- Function: hold a floor robot's bumper forward and let it yield evenly when touched.
- Datum: screw centre on top of a narrow post; x right, y forward, z up.
- The post has one 2.2 mm screw and two pegs of 1.6 mm, 4.5 mm ahead of the screw and 4.5 mm behind it.
- The bumper's inner wall passes through x ±39, y 18.5 at z −6 and moves back 4 mm.
- Wanted: 1.5 to 2 N in all at rest, at most 4 N at full travel, on both sides alike.
- Many thousands of small knocks; indoor dust.
- Annual need 60,000.

Two equal pushes from one central post suggest a single T-shaped leaf, with an arm to each side. It is stamped and formed from 0.3 mm stainless 301, which comes hard enough to be a spring without heat treatment.

The arms are 6.5 mm wide and angled 16° forward. From the edge of the tab to the contact is about 34 mm, which gives about 0.22 N/mm each. They are bent 8° further than they sit, or 4 mm at the tip. So the leaf pushes with 1.8 N at rest and 3.5 N after 4 mm of travel. The root then sees 1.76 N × 34 mm on 6.5 × 0.3 mm, about 600 MPa, within reach of spring-hard 301.

The tips curl back by 40°, so a round bend and not a cut edge rubs on the bumper. A 10 mm wide tab folds back over the post. Its two 1.7 mm holes fit the pegs and keep the leaf square while one screw holds it.

The model, in build123d:

```python
"""Bumper leaf. The origin is on its front face, midway up the arms; x points right, y up and z back.
The brief's datum, the screw centre on top of the post, is at (0, 5.95, 10) here.
LEAF_Y and LEAF_SCREW are counted from the robot's centre."""

import math
from build123d import *

SIDES = (1, -1)
DRAFT = 0.6
SMALL = 2.2
LARGE = 2.9
CLEAR = {SMALL: 2.5, LARGE: 3.2}
DOWEL_HOLE = 1.7
LEAF_T = 0.3
LEAF_W = 6.5
LEAF_Y = 149
LEAF_FLAT = 9
LEAF_ARM = 30
LEAF_ANGLE = 16
LEAF_TAB, LEAF_NECK, LEAF_BEND, LEAF_TIP, LEAF_SCREW = 10, 1.5, 1.2, (40, 3), (0, 139)
LEAF_PEG = 4.5
LEAF_TAIL = 7


def polar(r, angle, at=(0, 0)):
    return at[0] + r * math.cos(math.radians(angle)), at[1] + r * math.sin(math.radians(angle))


LEAF_PEGS = [(0, LEAF_SCREW[1] + s * LEAF_PEG) for s in SIDES]


def via(x, y):
    """The middle point of an arc in an outline."""
    return x, y, "arc"


def outline(*points):
    """A closed outline through corners (x, y), rounded corners (x, y, radius) and arcs via(x, y)."""
    with BuildSketch() as shape:
        with BuildLine():
            for a, b, c in zip(points, points[1:] + points[:1], points[2:] + points[:2]):
                if "arc" in b:
                    ThreePointArc(a[:2], b[:2], c[:2])
                elif "arc" not in a:
                    Line(a[:2], b[:2])
        make_face()
        for x, y, radius in (p for p in points if len(p) == 3 and "arc" not in p and p[2] > 0):
            fillet(shape.vertices().sort_by_distance((x, y, 0))[0], radius)
    return shape.sketch


def disc(d, *centres):
    with BuildSketch() as shape:
        with Locations(*(centres or [(0, 0)])):
            Circle(d / 2)
    return shape.sketch


def bent(t, *legs):
    """The section of a strip that runs along +x: lengths, and bends (angle, inner radius) toward +y."""
    at, way, under, over = (0, 0), 0, [(0, 0)], [(0, t)]
    for leg in legs:
        if isinstance(leg, tuple):
            angle, r = leg[0], (leg[1] + t if leg[0] > 0 else -leg[1])
            centre = polar(r, way + 90, at)
            under.append(via(*polar(r, way - 90 + angle / 2, centre)))
            over.append(via(*polar(r - t, way - 90 + angle / 2, centre)))
            way += angle
            at = polar(r, way - 90, centre)
        else:
            at = polar(leg, way, at)
        under.append(at)
        over.append(polar(t, way + 90, at))
    return outline(*under, *over[::-1])


def prism(sketches, z0, z1, slope=DRAFT):
    """Sketches extruded from z0 to z1, narrowing on the way by the draft; a negative one widens them."""
    start, solids = Plane((0, 0, z0), z_dir=(0, 0, z1 - z0)), []
    for face in (f for s in (sketches if isinstance(sketches, list) else [sketches]) for f in s.faces()):
        solid = Solid.extrude(face.translate((0, 0, z0)), (0, 0, z1 - z0))
        sides = [f for f in solid.faces() if abs(f.normal_at().Z) < 0.5]
        solids.append(solid.draft(sides, start, slope) if slope else solid)
    return solids


def cut(*tools):
    """Several lists of solids, taken away in one feature."""
    add([solid for tool in tools for solid in tool], mode=Mode.SUBTRACT)


def along_x(sketch, x0, x1):
    """A section in (y, z), extruded along x."""
    return [s.moved(Plane.YZ.location) for s in prism(sketch, x0, x1, 0)]


def along_y(sketch, y0, y1, slope=0):
    """A section in (x, z), extruded along y."""
    return [s.moved(Plane.XZ.location) for s in prism(sketch, -y0, -y1, slope)]


reach = LEAF_Y - LEAF_SCREW[1] - LEAF_T - LEAF_BEND
arm = bent(LEAF_T, LEAF_FLAT, (-LEAF_ANGLE, LEAF_BEND), LEAF_ARM, (LEAF_TIP[0], LEAF_BEND), LEAF_TIP[1])
with BuildPart() as leaf:  # as the bumper holds it; free, its arms stand 8 degrees further forward, at 24
    add(along_y(arm + arm.mirror(Plane.YZ), -LEAF_W / 2, LEAF_W / 2))
    add(along_x(bent(LEAF_T, LEAF_W / 2 + LEAF_NECK, (90, LEAF_BEND), reach + LEAF_TAIL), -LEAF_TAB / 2, LEAF_TAB / 2))
    cut(along_y([disc(d, (0, LEAF_Y - y)) for d, (_, y) in zip((CLEAR[SMALL], DOWEL_HOLE, DOWEL_HOLE), (LEAF_SCREW, *LEAF_PEGS))], 0, 10))

result = leaf.part
```
